Midway between a pool cleaner's rollers, the lower run of each side track can be pushed up by a step or a drain cover. Design the roller that holds it down.

It turns on a fixed plastic post. From the post's shoulder outward, the post is 40.8 mm long and tapers evenly from 10.3 to 9.6 mm. A washer 12 mm across and 1 mm thick, with a 3.5 mm pan-head screw, closes its end. The track lies between 2.8 and 26.8 mm from the shoulder. The tips of its teeth pass 12 mm below the post's axis, at 0.18 m/s either way. The teeth are about 10 mm apart.

The side cover is cut away here, and leaves a radius of 15 mm round the axis. The roller shows in that opening, and the screw's head should not stick out of it. Sand and pool water are everywhere. Two per machine makes 40,000 a year.

Acetal runs on a wet plastic post without grease, so the roller needs no bush. Its bore follows the post's taper with about 0.3 mm of play on the diameter, and it has 0.6 mm of end play under the washer.

At 12 mm radius it just meets the tips of the teeth. I don't make it a solid drum: five thin discs on a hub give sand and water somewhere to go and keep the walls even for moulding. Three discs, 9.5 mm apart, bear on the track's width. The other two stand outboard, in the cover's opening. Each disc is 2.4 mm wide at its rim and thicker at the hub.

The outer end has a wider bore, 12.8 mm across, that takes washer and screw head below the end face. The grooves between the discs would lock the part in a mould that opened along the axis. So the mould parts in a plane through the axis, and a core from each end forms the bore.

The model, in build123d:

```python
"""Guide wheel."""

import math
from functools import cache
from build123d import *

DRAFT = 0.6
GUIDE_R, GUIDE_W, GUIDE_DISCS, GUIDE_POST_D, GUIDE_SCREW_W = 12, (176.5, 223), [182 + 9.5 * k for k in range(5)], 10, 217


def pin(d, z0, z1, at=(0, 0), draft=DRAFT):
    """A boss or core pin, d across at z0, which narrows toward z1."""
    plane, length = Plane((*at, z0), x_dir=(1, 0, 0), z_dir=(0, 0, z1 - z0)), abs(z1 - z0)
    return Solid.make_cone(d / 2, d / 2 - length * math.tan(math.radians(draft)), length, plane) if draft else Solid.make_cylinder(d / 2, length, plane)


def guide_bore():
    seat = GUIDE_SCREW_W - 0.3
    return pin(GUIDE_POST_D + 0.55, GUIDE_W[0], seat, draft=0.5) + pin(12.8, seat, GUIDE_W[1], draft=-1)


@cache
def make_guide_wheel():
    """Its discs ride on the track's lower run and show in the cover's notch.

    z runs outward along the axis from the machine's middle plane; the post's shoulder lies at z = 176.2.
    """
    hub = GUIDE_POST_D / 2 + 3.2
    with BuildPart() as wheel:
        with BuildSketch(Plane.XZ):
            Polygon((0, GUIDE_W[0]), (hub, GUIDE_W[0]), (hub, GUIDE_W[1]), (0, GUIDE_W[1]), align=None)
            for z in GUIDE_DISCS:
                Polygon((hub - 1, z - 2.2), (GUIDE_R, z - 1.2), (GUIDE_R, z + 1.2), (hub - 1, z + 2.2), align=None)
        revolve(axis=Axis.Z)
        add(guide_bore(), mode=Mode.SUBTRACT)
    return wheel.part


result = make_guide_wheel()
```
